Design the plate that closes a wafer slit, 225 x 32 mm, inside a vacuum valve. Origin: the slit's middle, on the valve's hub-side face; x points to the seat, y across, z up.

- The seat is a flat wall at x = 50.
- The seal is a 3.53 mm O-ring, bonded into its groove, on a path 238 x 46 mm with 12 mm corners.
- A carrier moves the plate. It is 120 mm wide, with its front at x = 35. From each end a wedge sticks out 16 mm; it is 10 mm thick, 34 mm high and centred on x = 28, and leans 1:10 away from the seat as it rises.
- A spring of 14 mm diameter pushes up at x = 24, y = 0, z = 21, with 18 to 44 N. Above it the carrier is cut out, 40 mm wide from z = 17 up.
- The valve's roof, at z = 32, must stop the plate level with the slit.
- An opening in the carrier, 16 mm wide and 32.5 mm high around y = 32, z = -2, can limit the relative travel to 20 mm.

The wedges press with 2 kN in all. When the chamber beyond the seat is vented, its air pushes the plate off the seat with 1.1 kN. It works in vacuum, without grease. 72 a year.

The plate is 250 x 58 mm and 9.9 mm thick, which leaves 3.65 mm of metal outside the seal groove. It stays 0.1 mm short of the seat, so the O-ring touches first. The groove ends 2.7 mm from the seat and squeezes the cord by 23%.

Two ears on the back, just outside the carrier, take the wedges in sloping slots 10.1 mm wide. The slots are open below, so the plate slides down over the wedges, and run 4 mm past them for wear. A lug in the middle takes the spring underneath and meets the roof on top. An M5 thread holds the stop screw that runs in the carrier's opening.

2 kN over 547 mm of seal is 3.7 N/mm. Beyond an ear this bends the plate with 14 N m, about 17 MPa. The air of a vented chamber adds 4 N m, which makes about 22 MPa, far below the 240 MPa at which 6061-T6 yields. At 1:10 the wedges lock themselves, so the seal keeps its squeeze.

6061 is milled from the back first, then seal face and groove in one set-up. Both slots are cut in line by wire. The slots alone are hard anodised, 30 µm, to resist the dry sliding.

The part in build123d (millimetres):

```python
"""Gate. Its ears slide down over the carrier's wedges. The spring bears under its lug, which meets the valve's roof in front of the slit."""

from itertools import pairwise
from math import acos, copysign, sin, tan
from build123d import *

SLIT_SEAL = (238, 46, 12)  # the O-ring's path: long, high, corner radius
CORD_S, CORD, CORD_L = 2.62, 3.53, 5.33  # O-ring cords
GROOVE_W, GROOVE_DEPTH = {CORD_S: 3.5, CORD: 4.7, CORD_L: 6.5}, {CORD_S: 2, CORD: 2.7, CORD_L: 4.1}  # 23% squeeze
PITCH = {4: 0.7, 5: 0.8, 6: 1, 8: 1.25, 10: 1.5, 12: 1.75, 16: 2}
M4, M5, M6, M8, M10, M12, M16 = PITCH.items()  # a thread is (diameter, pitch)
VALVE_T = 60
VALVE_WALL = 10
STEM_X = 24
GATE_HALF = 29
GATE_T = 10
GATE_W = 250
VALVE_ROOF = 32
CARRIER_W = 120
WEDGE_SLOPE, WEDGE_X, WEDGE_T, WEDGE_HALF, WEDGE_W = 0.1, 28, 10, 17, 16  # 1 in 10 locks itself
GATE_LUG_Z = 21
GATE_STOP_AT = (32, -10)
GATE_SEAT_X = VALVE_T - VALVE_WALL
Z = Vector(0, 0, 1)
CUT = Mode.SUBTRACT


def oblong(w, h, r=0, at=(0, 0)):
    return [(at[0] + i * w / 2, at[1] + j * h / 2, r) for i, j in ((-1, -1), (1, -1), (1, 1), (-1, 1))]


def rounded(points, r):
    return [(p[0], p[1], r) for p in points]


def inset(points, by, closed=True):
    """The polyline that runs parallel on the left."""
    p = [Vector(q[0], q[1]) for q in points]
    lefts = [Z.cross((b - a).normalized()) for a, b in pairwise(p + p[:1] if closed else p)]
    pairs = pairwise(lefts[-1:] + lefts if closed else lefts[:1] + lefts + lefts[-1:])
    return [tuple(q + (a + b) * (by / (1 + a.dot(b))))[:2] for q, (a, b) in zip(p, pairs)]


def bent_path(points, radii, closed=False):
    """Straights and tangent arcs through corner points; a negative radius is a chamfer of that size."""
    corners = []
    for k, (p, r) in enumerate(zip(points, radii)):
        if not r:
            corners.append((p, None, p))
            continue
        a, b = (points[k - 1] - p).normalized(), (points[(k + 1) % len(points)] - p).normalized()
        half = acos(a.dot(b)) / 2
        if r < 0:
            corners += [(q, None, q) for q in (p - a * r, p - b * r)]
        else:
            corners.append((p + a * (r / tan(half)), p + (a + b).normalized() * (r / sin(half) - r), p + b * (r / tan(half))))
    edges = []
    for this, following in pairwise(corners + corners[:1] if closed else corners):
        if this[1] is not None:
            edges.append(Edge.make_three_point_arc(*this))
        if (following[0] - this[2]).length > 1e-6:
            edges.append(Edge.make_line(this[2], following[0]))
    return Wire(edges)


def outline(points):
    """A closed wire through (u, v) or (u, v, corner radius)."""
    return bent_path([Vector(p[0], p[1]) for p in points], [p[2] if len(p) > 2 else 0 for p in points], closed=True)


def across(axis, at, frame):
    plane = {"x": Plane.YZ.offset(at), "y": Plane.XZ.offset(-at), "z": Plane.XY.offset(at)}[axis]
    plane = Plane(frame * plane.location)
    return plane, -plane.z_dir if axis == "y" else plane.z_dir


def prism(points, start, end, axis="z", mode=Mode.ADD, frame=Location()):
    plane, way = across(axis, start, frame)
    with BuildSketch(plane) as sketch:
        add(Face(outline(points)))
    extrude(sketch.sketch, end - start, dir=way, mode=mode)


def block(x0, x1, y0, y1, z0, z1, mode=Mode.ADD, r=0, frame=Location()):
    prism(rounded([(x0, y0), (x1, y0), (x1, y1), (x0, y1)], r), z0, z1, "z", mode, frame)


def rod(d, start, end, at=((0, 0),), axis="z", mode=Mode.ADD, frame=Location()):
    plane, way = across(axis, start, frame)
    with BuildSketch(plane) as sketch:
        with Locations(*at):
            Circle(d / 2)
    extrude(sketch.sketch, end - start, dir=way, mode=mode)


def drill(d, start, end, at=((0, 0),), axis="z", frame=Location()):
    rod(d, start, end, at, axis, CUT, frame)


def tap(screw, start, end, at=((0, 0),), axis="z", frame=Location()):
    """A tapped hole; its core hole goes two pitches deeper than the thread."""
    d, pitch = screw
    drill(d, start, end, at, axis, frame)
    drill(d - pitch, start, end + copysign(2 * pitch, end - start), at, axis, frame)


def path_groove(points, face, into, axis="z", cord=CORD, frame=Location()):
    """An O-ring's groove along a convex outline, cut into the face at that height."""
    plane, way = across(axis, face, frame)
    half = GROOVE_W[cord] / 2
    with BuildSketch(plane) as sketch:
        add(Face(outline(rounded(inset(points, -half), points[0][2] + half))))
        add(Face(outline(rounded(inset(points, half), points[0][2] - half))), mode=CUT)
    extrude(sketch.sketch, into * GROOVE_DEPTH[cord], dir=way, mode=CUT)


def wedge(thick, low, high, r=0):
    """A band in (x, z) that leans away from the seat as it rises."""
    return [(WEDGE_X + side * thick / 2 - WEDGE_SLOPE * z, z, r) for side, z in ((-1, low), (1, low), (1, high), (-1, high))]


def wedge_slot():
    """Open below, and 4 longer than the wedge needs, for wear."""
    return wedge(WEDGE_T + 0.1, -GATE_HALF - 2, WEDGE_HALF + 4, 0.5)


with BuildPart() as part:
    back, ear = GATE_SEAT_X - GATE_T, CARRIER_W / 2 + 0.2
    prism(oblong(GATE_W, 2 * GATE_HALF, 10), back, GATE_SEAT_X - 0.1, "x")
    for side in (1, -1):
        block(STEM_X - 8, back, side * ear, side * (ear + WEDGE_W), -GATE_HALF, GATE_HALF)
    prism(wedge_slot(), -GATE_W / 2, GATE_W / 2, "y", CUT)
    block(STEM_X - 8, back, -10, 10, GATE_LUG_Z, VALVE_ROOF)
    path_groove(oblong(*SLIT_SEAL), GATE_SEAT_X, -1, "x")
    tap(M5, back, back + 6.5, [GATE_STOP_AT], "x")

result = part.part
```
